Lower half of the body of a 126 g toy drone. Datum: floor z 0, rotor centre x/y 0/0, nose toward -y; mm.
- Upper shell: meets it at z 52. Ten 3.6 bosses end at z 51.2, for 1.7×6 screws from below, at ±8/-54, ±33.5/-40.5, ±33/29, ±61.3/-61.5, ±61.5/61.2.
- Circuit board and battery cradle: carried at z 52.3, at ±19/-21.5 and ±19/10.5.
- Cell, 44×26×10, under the cradle. Its door has 2.6 pegs on the line y -20.7, z 43.5, and swings 90°.
- Skid ends: 4 thick, upright, barbed, tips at z 56.2, at ±26/-36 and ±26/25. Drops of 1.5 m.
- Camera: hangs at z 47 from ±15.4/-34.5; plug at 19.4/-13.5.
- Switch lever: in the -x flank, y -7.2, z 51.3.
- Lamp lenses, 12×5.6, along the arms at ±47.5/-51.2 and ±47/44.3.
- Wire pairs, 0.8 and 0.6 thick, lie in the arms.
- Pod covers butt 25.5 inboard of rotors at ±82.5/±82.5.
- 100,000 a year.

Sixteen screw points, four sockets and a cell box in one light piece call for an ABS moulding, with walls of 1.0 mm and everything drawn along z from the seam.

Each upper boss enters a recess 0.8 mm deep, so the halves locate before a screw turns. The screw seats at z 50.2, which leaves 1.0 mm under the head and 5 mm of screw for the upper boss.

A skid socket has a 4.15 mm bore. Barbs catch on two ledges at z 54, and a bridge about 2.5 mm wide between them takes the landing on the skid's tip.

The belly lies at z 47 and drops to a box at z 37.5 for the cell. Open-topped forks on the box's walls take the door's pegs from above. The opening's front edge, 6 mm below and ahead of the pegs, stops the open door.

Pairs of 1.2 mm posts pinch the wires, so that they stay out of the seam and away from the screws.

CAD program (CadQuery, mm):

```python
"""Lower shell."""

import math
import cadquery as cq

ROTOR_SQUARE = 165
SEAM = 52  # the shells meet at this height
WALL, STOUT_WALL = 1.0, 1.2
DRAFT, SHUT_OFF = 1.5, 3.5
PLAY = 0.15  # between moulded pieces
REACH = ROTOR_SQUARE / math.sqrt(2)  # from the middle to a rotor
SEAM_PLAN = [(0, -66), (8, -66), (16, -65.5), (19.3, -64), (20.3, -58), (22, -45), (24, -28), (25, -8), (22.5, 10), (20, 26), (17.2, 38), (13, 44), (6, 45.5), (0, 45.5)]
DECK_HALF = 28
HOOD_STEP_Y = -57.5
FLOOR = 47  # underside of the fuselage
FLOOR_R = 3
CHIN = 3  # by which the nose draws back at the floor
REAR_ARM = [(21.5, -13, 9, 42, 65), (24.4, -4, 15.5, 37, 63), (27, 4, 21, 35.5, 61), (32.5, 12.5, 27, 38.5, 59.5), (41, 23, 34, 44.5, 59), (50.5, 35, 42.5, 52.5, 58.5), (60, 47, 51, 61, 58)]
FRONT_ARM = [(21, -4, 16, -58, 63), (24.3, -13, 20.5, -53, 62), (27, -21, 25, -49.3, 60.5), (33.5, -29, 31.5, -50.3, 59.5), (42, -36.5, 38, -54.3, 59), (51, -44, 45, -59, 58.5), (60, -51.5, 52, -63.8, 58)]
NECK = [(-26, 7.3), (-18, 8.4), (-10.5, 10.6), (-3, 12.7)]  # along the diagonal from the rotor, half width
NECK_TOP = 58
ARM_FLOOR = 49
ARM_BELLY = [(0.03, 1), (0.34, 1), (0.5, 1)]  # control polygon of half a section: shares of width and height
COVER_END = -25.5  # where the pod cover butts on the lower shell
BELLY = 37.5
BOX_HALF, BOX_FRONT, BOX_REAR = 17, -29.5, 41
BOX_CORNERS = (3, 10)  # front, rear
PIP_D = 1.6
PIP_H = 0.3
ARM_PIP = (-11, 0)
SKID_Y = -5.5
SKID_D = 4
SKID_LINE = [(26, 30.5, 56.2, 0), (26, 30.5, 39, 16), (49.5, 47.5, 16.5, 15), (51.3, 46.5, SKID_D / 2, 7)]
PILOT_D, CLEAR_D, SINK_D = 1.35, 1.9, 3.5
BOSS_D, COLLAR_D, SPIGOT = 3.6, 5.6, 0.8  # an upper boss enters the collar of the lower one
SCREW_SEAT = 50.2
ARM_SCREWS = [(33.5, -40.5), (33, 29), (61.3, -61.5), (61.5, 61.2)]  # on the +x side
NOSE_SCREW = (8, -54)
RIM_RIBS = [(-1, 56, 64.3), (1, 38.8, 43.7)]  # nose and tail: way, a value that is not used, and end inside the upper shell; each rib starts 3 short of its end
RIM_RIB_X, RIM_RIB_H = 3, 1.4
SOCKET_BOTTOM, SOCKET_LEDGE, SOCKET_BRIDGE = 47, 54, 2.8  # of the skids' sockets
GRIP_BAND = 2.9
MOTOR_WIRE_D = 0.8
LAMP_WIRE_D = 0.6
MOTOR_CLIPS = {-1: [(31, -31.8, -35), (58.3, -56, -37)], 1: [(32, 20.5, 35), (58.2, 53, 47)]}
LAMP_CLIPS = {-1: (25.5, -42.8, -25), 1: (33.5, 35.3, 25)}
CLIP_D, CLIP_TOP, CLIP_PINCH = 1.2, 54, 0.15
LAMPS = [(47.5, -51.2, -37.5), (47, 44.3, 48.5)]  # x, y and angle on the +x side
LENS_L = 12
LENS_W = 5.6
HINGE_Y = -20.7
HINGE_Z = 43.5
HINGE_D = 2.6
DOOR_HALF, DOOR_REAR, DOOR_R, DOOR_OPEN, DOOR_GAP = 14.2, 37.6, 6.8, 90, 0.25
DOOR_MOUTH = HINGE_Y - (HINGE_Z - BELLY) * math.tan(math.radians(DOOR_OPEN / 2))  # the open door hangs against this edge, 6 under its pegs
BOARD_Z = 53.5
BOARD_HOLES = [(19, -21.5), (-19, -21.5), (-19, 10.5), (19, 10.5)]
POST_TOP = 52.3
CAMERA_SOCKET = (18.9, -13.5, 90)  # under the board, over a hole in the belly
PICO = dict(back=2.05, front=1.15)  # Molex PicoBlade
SWITCH_X, SWITCH_Y, SWITCH_TRAVEL = -18.75, -7.2, 2
SWITCH_SIZE, SWITCH_LEVER = (8.6, 4.5, 4.4), (2, 6, 1.5)
CAMERA_SCREW = (15.4, -34.5)
PLUG_HOLE = (4, 6.3)  # in the belly, for the camera's plug


def pod_place(angle):
    return cq.Location((0, 0, 0), (0, 0, 1), angle) * cq.Location((REACH, 0, 0))


def tan(degrees):
    return math.tan(math.radians(degrees))


def spline_point(poles, knots, degree, u):
    """The point at knot u of a B-spline, by de Boor's scheme."""
    k = min(u, len(poles) - degree - 1) + degree
    row = poles[k - degree : k + 1]
    for r in range(1, degree + 1):
        row = [
            a + (b - a) * ((u - knots[i]) / (knots[i + degree + 1 - r] - knots[i]))
            for i, a, b in zip(range(k - degree + r, k + 1), row, row[1:])
        ]
    return row[0]


def curve(poles):
    """A smooth curve from the first to the last corner of its control polygon."""
    poles = [cq.Vector(p) for p in poles]
    spans = len(poles) - 3
    knots = [0] * 3 + list(range(spans + 1)) + [spans] * 3
    points = [spline_point(poles, knots, 3, u) for u in range(spans + 1)]
    tangents = [(poles[1] - poles[0]) * 3, (poles[-1] - poles[-2]) * 3]
    return cq.Edge.makeSpline(points, tangents=tangents, parameters=[float(u) for u in range(spans + 1)], scale=False)


def parabolas(poles):
    """A smooth chain of parabolas from the first to the last corner of its control polygon."""
    joints = [poles[0], *((a + b) * 0.5 for a, b in zip(poles[1:-2], poles[2:-1])), poles[-1]]
    return [cq.Edge.makeBezier([a, pole, b]) for a, pole, b in zip(joints, poles[1:-1], joints[1:])]


def inset(half, by):
    """A half plan, moved inward all round."""
    ring = [(-half[1][0], half[1][1]), *half, (-half[-2][0], half[-2][1])]
    moved = []
    for a, b, c in zip(ring, ring[1:], ring[2:]):
        before, after = (cq.Vector(b) - cq.Vector(a)).normalized(), (cq.Vector(c) - cq.Vector(b)).normalized()
        way = (before + after).normalized()
        step = by / math.sqrt(way.dot(after))
        moved.append((b[0] - way.y * step, b[1] + way.x * step))
    return moved


def ring(half, z):
    """The closed outline of a half plan at height z."""
    return cq.Wire.assembleEdges([curve([(x, y, z) for x, y in half]), curve([(-x, y, z) for x, y in half[::-1]])])


def post(x, y, z0, z1, d, draft=DRAFT):
    """A round boss or core pin that tapers from z0 to z1, where it is d across."""
    high = abs(z1 - z0)
    base = cq.Plane((x, y, z0), (0.6, 0.8, 0), (0, 0, z1 - z0))
    solid = cq.Solid.makeCone(d / 2 + high * tan(draft), d / 2, high) if draft else cq.Solid.makeCylinder(d / 2, high)
    return solid.moved(base.location)


def slab(z0, z1, size=400):
    return cq.Workplane("XY", origin=(0, 0, z0)).box(size, size, z1 - z0, centered=(True, True, False))


def panel(half, front, rear, z, front_r, rear_r):
    """A rectangle across the y axis, with rounded corners."""
    plan = (
        cq.Sketch()
        .rect(2 * half, rear - front)
        .vertices("<Y")
        .fillet(front_r)
        .reset()
        .vertices(">Y")
        .fillet(rear_r)
        .reset()
    )
    return cq.Workplane("XY", origin=(0, (front + rear) / 2, z)).placeSketch(plan)


def block(x0, x1, y0, y1, z0, z1, draft=1.0):
    """A rib or core that tapers from z0 to z1, where it has these sizes."""
    more = abs(z1 - z0) * tan(draft)
    root = cq.Plane(((x0 + x1) / 2, (y0 + y1) / 2, z0), (1, 0, 0), (0, 0, z1 - z0))
    return cq.Workplane(root).rect(abs(x1 - x0) + 2 * more, abs(y1 - y0) + 2 * more).extrude(abs(z1 - z0), taper=draft).val()


def both_sides(points):
    return [(side * x, *rest) for x, *rest in points for side in (1, -1)]


def arm(rows, wall):
    """The arm on the +x side, below the seam: the outside, or with wall the room in it."""
    hand = math.copysign(1, rows[-1][1])
    pod = pod_place(45 * hand)
    edges = [(cq.Vector(*r[:2]), cq.Vector(*r[2:4])) for r in rows]
    edges += [tuple(cq.Vector((pod * cq.Location((x, way * hand * w, 0))).toTuple()[0]) for way in (-1, 1)) for x, w in NECK]
    high = ARM_FLOOR + wall - SEAM
    half = [(0, (0.6 + wall / 4) / high), *ARM_BELLY]
    sections = []
    for k, (a, b) in enumerate(edges):
        before, after = edges[max(k - 1, 0)], edges[min(k + 1, len(edges) - 1)]
        across = (b - a).normalized()
        shifts = [wall / max((after[i] - before[i]).normalized().cross(across).Length, 0.5) for i in (0, 1)]
        a, b = a + across * shifts[0], b - across * shifts[1]
        poles = [a + (b - a) * s + cq.Vector(0, 0, SEAM + h * high) for s, h in half + [(1 - s, h) for s, h in half[-2::-1]]]
        sections.append(cq.Wire.assembleEdges([*parabolas(poles), cq.Edge.makeLine(poles[-1], poles[0])]))
    return cq.Solid.makeLoft(sections)


def arms(wall):
    pair = [arm(rows, wall) for rows in (FRONT_ARM, REAR_ARM)]
    return pair + [one.mirror("YZ") for one in pair]


def inside_covers(gap):
    """What lies inboard of the four pod covers; its sides lean, so that they draw."""
    size = 2 * (REACH + COVER_END - gap)
    return cq.Workplane(cq.Plane((0, 0, SEAM + 1), (1, 1, 0), (0, 0, -1))).rect(size, size).extrude(SEAM + 3 - BELLY, taper=3)


def lower_skin(wall=0.0):
    """Belly, battery box and the arms' undersides as one solid: the outside, or with wall the room in it."""

    def plan(z):
        nose = CHIN * (SEAM - z) / (SEAM - FLOOR) + wall / 5
        return [(x, y + nose * (y < HOOD_STEP_Y)) for x, y in inset(SEAM_PLAN, wall + (SEAM - z) * tan(8))]

    belly = cq.Workplane(obj=cq.Solid.makeLoft([ring(plan(z), z) for z in (FLOOR + wall, SEAM + 0.3)]))
    belly = belly.faces("<Z").edges().fillet(FLOOR_R - wall)
    box = panel(BOX_HALF - wall, BOX_FRONT + wall, BOX_REAR - wall, BELLY + wall, *(r - wall for r in BOX_CORNERS))
    box = box.extrude(SEAM - 1.7 - BELLY - wall, taper=-DRAFT)
    if not wall:
        box = box.faces("<Z").edges().fillet(WALL)
    body = belly.union(box)
    for one in arms(wall):
        body = body.union(one)
    return body.cut(slab(SEAM, NECK_TOP)).intersect(inside_covers(0.05))


SKID_SOCKETS = both_sides([(SKID_LINE[0][0], SKID_Y + way * SKID_LINE[0][1]) for way in (-1, 1)])
SHELL_SCREWS = both_sides([*ARM_SCREWS, NOSE_SCREW])
LAMP_PLACES = [cq.Location((side * x, y, ARM_FLOOR + WALL), (0, 0, 1), angle if side > 0 else 180 - angle) for (x, y, angle), side in zip((LAMPS[0], LAMPS[0], LAMPS[1], LAMPS[1]), (1, -1, -1, 1))]
PLUG_HOLE_AT = (CAMERA_SOCKET[0] + (PICO["back"] - PICO["front"]) / 2, CAMERA_SOCKET[1])
SWITCH_Z = BOARD_Z - SWITCH_SIZE[2] / 2


def switch_notch(z0, z1):
    half = (SWITCH_LEVER[0] + SWITCH_TRAVEL) / 2 + 0.4
    return block(-DECK_HALF, SWITCH_X - 3, SWITCH_Y - half, SWITCH_Y + half, z0, z1, 3)


def half_shell(outside, room, bosses, pins, windows, proud):
    """A moulded half shell: the room is cut round the bosses, which stand proud of the seam inside the slab; then the holes."""
    tips = [tip for boss in bosses for tip in boss.intersect(proud).Solids()]
    shell = outside.cut(room.cut(*bosses)).fuse(*tips).clean()
    return cq.Workplane(obj=shell.cut(*pins, *windows).clean())


def socket_bore(x, y, d, mouth, grip, ledge, end):
    """A bore that narrows from its mouth up to a straight band, and on to a ledge, above which its core pin shuts off."""
    r, band_top = d / 2, grip + GRIP_BAND
    neck = r - (ledge - band_top) * tan(DRAFT)
    flare = (grip - mouth - 0.4) * tan(1)
    return (
        cq.Workplane("XZ")
        .polyline([
            (0, mouth),
            (r + 0.2 + flare, mouth),
            (r + flare, mouth + 0.4),
            (r, grip),
            (r, band_top),
            (neck, ledge),
            (neck - (end - ledge) * tan(SHUT_OFF), end),
            (0, end),
        ])
        .close()
        .revolve(360, (0, 0, 0), (0, 1, 0))
        .translate((x, y, 0))
        .val()
    )


def screw_way(x, y, top):
    """Counterbore and hole of a screw that goes in from below."""
    return [post(x, y, FLOOR - 0.5, SCREW_SEAT, SINK_D, 1), post(x, y, SCREW_SEAT, top, CLEAR_D, 0)]


def skid_socket(x, y):
    """The barbs of a skid catch on its two ledges, and the bridge between them takes the landing."""
    top = SKID_LINE[0][2] + STOUT_WALL
    ledges = [block(x - SKID_D, x + SKID_D, y + side * SOCKET_BRIDGE / 2, y + side * SKID_D, top + 1, SOCKET_LEDGE, SHUT_OFF) for side in (1, -1)]
    return post(x, y, FLOOR, top, SKID_D + 2 * WALL, 0.8).cut(*ledges)


def peg_seat(side):
    """A fork on the box's wall takes a peg of the door, and a finger of the cradle closes it from above."""
    r, top = HINGE_D / 2 + 0.1, HINGE_Z + HINGE_D / 2
    seat = block(side * (DOOR_HALF + DOOR_GAP + 0.12), side * BOX_HALF, HINGE_Y - r - 1.6, HINGE_Y + r + 1.6, BELLY + WALL / 2, top, 0.6)
    fork = (
        cq.Workplane("YZ", origin=(0, HINGE_Y, HINGE_Z + 0.05))
        .moveTo(-r, 0)
        .threePointArc((0, -r), (r, 0))
        .lineTo(r, r - 0.6)
        .lineTo(r + 0.6, r + 0.6)
        .lineTo(-r - 0.6, r + 0.6)
        .lineTo(-r, r - 0.6)
        .close()
        .extrude(2 * BOX_HALF, both=True)
    )
    return seat.cut(fork.val())


def wire_clips():
    """The posts that keep the wires down in the arms, clear of the seam and the screws."""
    clips = [(*clip, MOTOR_WIRE_D) for end in MOTOR_CLIPS.values() for clip in end] + [(*clip, LAMP_WIRE_D) for clip in LAMP_CLIPS.values()]
    feet = []
    for x, y, angle, d in clips:
        off, turn = d + (CLIP_D - CLIP_PINCH) / 2 + 0.05, math.radians(angle)
        feet += [(x - side * off * math.sin(turn), y + side * off * math.cos(turn)) for side in (1, -1)]
    return [post(x, y, ARM_FLOOR, CLIP_TOP, CLIP_D, 1) for x, y in both_sides(feet)]


def lower_features():
    """Of the lower shell: its outside, its room, the bosses in it, their holes, and the windows."""
    leg_top = SKID_LINE[0][2]
    feet = [post(x, y, ARM_FLOOR + 0.5, SOCKET_BOTTOM, SKID_D + 2.3 * WALL, 4) for x, y in SKID_SOCKETS]
    pips = [post(*ARM_PIP, -WALL / 2, -WALL - PIP_H, PIP_D, 10).moved(place) for place in LAMP_PLACES[0::2]]
    outside = lower_skin().val().fuse(*feet, *pips).clean()
    bosses = [post(x, y, FLOOR, SEAM, COLLAR_D + 2 * PLAY) for x, y in SHELL_SCREWS]
    bosses += [skid_socket(x, y) for x, y in SKID_SOCKETS] + [peg_seat(1), peg_seat(-1)] + wire_clips()
    bosses += [post(x, y, FLOOR, POST_TOP, BOSS_D, 1) for x, y in BOARD_HOLES]
    bosses += [post(x, y, FLOOR, POST_TOP, BOSS_D, 1) for x, y in both_sides([CAMERA_SCREW])]
    for way, _, end in RIM_RIBS:
        for x in (RIM_RIB_X, -RIM_RIB_X):
            bosses += [block(x - 0.45, x + 0.45, way * (end - 3), way * end, FLOOR, SEAM + RIM_RIB_H), block(x - 0.5, x + 0.5, way * (end - 1), way * (end + 2), FLOOR, SEAM)]
    pins = [post(x, y, SEAM, SEAM - SPIGOT, BOSS_D + 3 * PLAY, 3) for x, y in SHELL_SCREWS]
    pins += [post(x, y, POST_TOP, FLOOR + 0.9, PILOT_D, 0) for x, y in BOARD_HOLES]
    pins += [switch_notch(SEAM, SWITCH_Z - 1.1)]
    windows = [hole for x, y in SHELL_SCREWS for hole in screw_way(x, y, SEAM - SPIGOT)]
    windows += [socket_bore(x, y, SKID_D + PLAY, SOCKET_BOTTOM, ARM_FLOOR, SOCKET_LEDGE, leg_top) for x, y in SKID_SOCKETS]
    windows += [post(x, y, FLOOR, POST_TOP - WALL, PILOT_D, 0) for x, y in both_sides([CAMERA_SCREW])]
    door = panel(DOOR_HALF + DOOR_GAP, DOOR_MOUTH, DOOR_REAR + DOOR_GAP, BELLY, 0.2, DOOR_R + DOOR_GAP).extrude(WALL)
    lens = cq.Workplane("XY", origin=(0, 0, 0.2)).slot2D(LENS_L + 2 * PLAY, LENS_W + 2 * PLAY).extrude(-WALL - 0.4)
    plug = cq.Workplane("XY", origin=(*PLUG_HOLE_AT, FLOOR - 0.2)).rect(*PLUG_HOLE).extrude(WALL + 0.8).edges("|Z").fillet(0.5)
    windows += [door.val(), *(lens.val().moved(place) for place in LAMP_PLACES), plug.val()]
    return outside, lower_skin(WALL).val(), bosses, pins, windows


result = half_shell(*lower_features(), slab(SEAM, NECK_TOP).val())
```
